- Two of these tie a cantilevered drive shelf to the carriage it is welded to.
- Datum: x = 0 at the outer face of the carriage's end plate, positive outward; z = 0 at the shelf's underside.
- The shelf runs from x = 0 to 470.
- The end plate fills x = −20 to 0, from z = −15 up to the deck's underside at z = 65. The deck is solid for 200 mm inward.
- The ribs stand 172 mm apart, centre to centre. Between them hangs a gearbox neck of 130 mm diameter, centred at x = 315.
- Screw heads on the floor track pass below at z = −55, and near one end of the travel a flat strap at z = −53.5. Two bolt heads on the strap reach z = −46, and pass 7 mm beside the outer face of one rib.
- Loads on the pair: 35 kN inward along x at z = −60, in a buffer crash; 72 kg of drive on the shelf; in work the drive's push on its rack, 8.8 kN and at its peak 16 kN, either way along x at z = −83.
- Slurry and splash; 200 a year.

The shelf alone would hang on one butt weld, so the rib has to carry on past the end plate and reach the deck. I make it a flat profile in 20 mm S235, cut in one pass and welded.

It runs under the shelf to x = 460, dips below the end plate and rises behind it to a heel 118 mm long against the deck. The slot round the end plate has 2 mm of gap on each side, so the rib drops in without fitting.

Depth is 50 mm, which leaves 5 mm over the screw heads and 3.5 mm over the strap. The strap's own bolt heads stand 4 mm higher than the rib's lower edge, and clear it only sideways, so the rib must not grow thicker on that side by more than a few millimetres. The weakest place is under the end plate, where 35 mm remains. If the two ribs took the whole crash alone, they would see 25 MPa of compression and 118 MPa of bending, together 143 against 235. The drive's peak push, reckoned in the same way, gives 11 and 98 MPa, together 109. It reverses at every start and stop, and that range of 218 MPa would in time crack ribs that stood alone: beside a weld, steel bears about 70 over two million reversals. So each rib must be welded to both faces of the end plate, with fillets that bridge the gaps. The shelf's pull then passes straight through the plate into the rib behind it, and shelf and ribs hold the push as a couple, 42.5 mm apart: 16 × 50.5 / 42.5 = 19 kN in the shelf and 16 + 19 = 35 kN in the ribs, which is 25 MPa either way, a range of 50.

At 20 mm thick they clear the gearbox neck by 11 mm each. Beyond the gearbox's centre the lower edge tapers until 15 mm of depth is left, since little load remains there.

The model, in FreeCAD:

```python
"""Shelf rib. It lies under the shelf, and hooks round the carriage's end up to the deck.
It is drawn flat: y here is the brief's z, and z runs through the thickness."""

import FreeCAD as App
import Part
from FreeCAD import Vector

DECK = (1020, 1060, 30)
DECK_Z = 495
ROLLER_PLATE_Y = 490
CARRIAGE_END = (2 * ROLLER_PLATE_Y, 80, 20)
SHELF = (470, 680, 20)
SHELF_Z = 430
RIB_T = 20
RIB_DEPTH = 50
RIB_HEEL = 120
DRIVE_X = 825

deck, behind, gap = DECK_Z - SHELF_Z, -CARRIAGE_END[2], 2
under = deck - CARRIAGE_END[1]
points = [Vector(x, y, 0) for x, y in (
    (SHELF[0] - 10, 0), (gap, 0), (gap, under), (behind - gap, under), (behind - gap, deck), (behind - RIB_HEEL, deck), (behind - RIB_HEEL / 2, -RIB_DEPTH),
    (DRIVE_X - DECK[0] / 2, -RIB_DEPTH), (SHELF[0] - 10, -15))]
profile = Part.Face(Part.makePolygon(points + points[:1]))

result = profile.extrude(Vector(0, 0, RIB_T))
Part.show(result)
```
